Stands a console's square post upright on its support arm.

- Underneath: a steel plate 110 mm square and 10 mm thick, with four M8 threads on an 88 mm square and a 48 mm cable hole in the middle.
- Post: aluminium tube 65 mm square, 4 mm wall, 8.5 mm corner radius, centred on the plate. It must come out again for service and must not rattle.
- Three cables of 11, 7 and 5 mm run up through plate and post.
- Load: 200 N sideways, 730 mm above the plate, from someone leaning on the console; about 16 kg resting on top.
- In full view of the operator, in coolant mist.
- 120 a year.

Leaning gives 200 x 0.73 = 146 N m at the plate, so the post needs a deep hold and a wide base. The socket is 56 mm deep and the base 108 mm square. Tilting about the base's edge, each M8 screw on the loaded side then sees about 0.74 kN.

It is milled from a block of 6061-T6: one piece, no weld to distort the socket, and light. Paint protects it.

The pocket is 65.4 mm square with the post's own 8.5 mm corners, a radius that a milling cutter leaves easily. Four M6 set screws in the left wall and four in the back one press the post into the opposite corner and take out the 0.4 mm of play in both directions. In each wall their rows are 34 mm apart, so leaning toward them loads each of the upper two with about 2 kN, which the thread in the 6.3 mm wall bears.

Screws in one wall alone would leave the other direction to friction. Leaning across them gives 200 x 0.68 = 136 N m about their middle. At a friction of 0.15 in coolant mist, that would need about 4.4 kN from each screw, which dents the post's wall; so the post would slip through its 0.4 mm of play and the console would rock by about 5 mm. The second four sit at the same heights and 38 mm apart, in the wall that faces away from the operator.

The base is 13 mm thick, with the screw heads sunk 5 mm. A 40 mm hole passes the cables.

CAD program (FreeCAD, mm):

```python
"""Post foot."""

import FreeCAD as App
import Part
from FreeCAD import Vector

UP = Vector(0, 0, 1)
DOWN = Vector(0, 0, -1)
LEFT = Vector(-1, 0, 0)
BACK = Vector(0, 1, 0)
BOTH = (-1, 1)
ORIGIN = [(0, 0, 0)]
CLEAR = {3: 3.4, 4: 4.5, 5: 5.5, 6: 6.6, 8: 9, 10: 11, 12: 13.5}  # ISO 273 medium
COUNTERBORE = {5: 9.5, 6: 11, 8: 14}
POST_W = 65
POST_R = 8.5
POST_PLAY = 0.4
POST_WAY_D = 40
SOCKET_W, SOCKET_DEPTH, SOCKET_SCREWS = 78, 56, [(y * 19, z) for y in BOTH for z in (13, 47)]
FOOT_W, FOOT_T, FOOT_H, FOOT_SUNK, FOOT_BOLTS = 108, 13, 80, 5, [(x * 44, y * 44) for x in BOTH for y in BOTH]


def span(size, middle=0):
    return middle - size / 2, middle + size / 2


def on_z(z, points):
    return [(x, y, z) for x, y in points]


def block(xs, ys, zs, r):
    """A rectangle with corners r, extruded from zs[0] to zs[1]."""
    box = Part.makeBox(
        abs(xs[1] - xs[0]), abs(ys[1] - ys[0]), abs(zs[1] - zs[0]),
        Vector(min(xs), min(ys), min(zs)),
    )
    return box.makeFillet(r, [e for e in box.Edges if e.BoundBox.ZLength > 1])


def hole(points, out, d, depth):
    """Holes into a face that looks along out."""
    return [Part.makeCylinder(d / 2, depth, Vector(*p), out * -1) for p in points]


def counterbored(points, out, m, sunk, depth):
    return hole(points, out, CLEAR[m], depth) + hole(points, out, COUNTERBORE[m], sunk)


def post_socket(mouth, way):
    """The square pocket for the post, from the face at z = mouth, with four set screws each in its left and back walls."""
    pocket = block(span(POST_W + POST_PLAY), span(POST_W + POST_PLAY), (mouth, mouth + way * SOCKET_DEPTH), POST_R)
    left = hole([(-SOCKET_W / 2, y, mouth + way * z) for y, z in SOCKET_SCREWS], LEFT, 6, 10)
    back = hole([(x, SOCKET_W / 2, mouth + way * z) for x, z in SOCKET_SCREWS], BACK, 6, 10)
    return [pocket] + left + back


foot = block(span(FOOT_W), span(FOOT_W), (0, FOOT_T), 8)
foot = foot.fuse(block(span(SOCKET_W), span(SOCKET_W), (FOOT_T, FOOT_H), 9))
cuts = post_socket(FOOT_H, -1)
cuts += hole(ORIGIN, DOWN, POST_WAY_D, FOOT_H)
cuts += counterbored(on_z(FOOT_T, FOOT_BOLTS), UP, 8, FOOT_SUNK, FOOT_T)

result = foot.cut(cuts).removeSplitter()
Part.show(result)
```
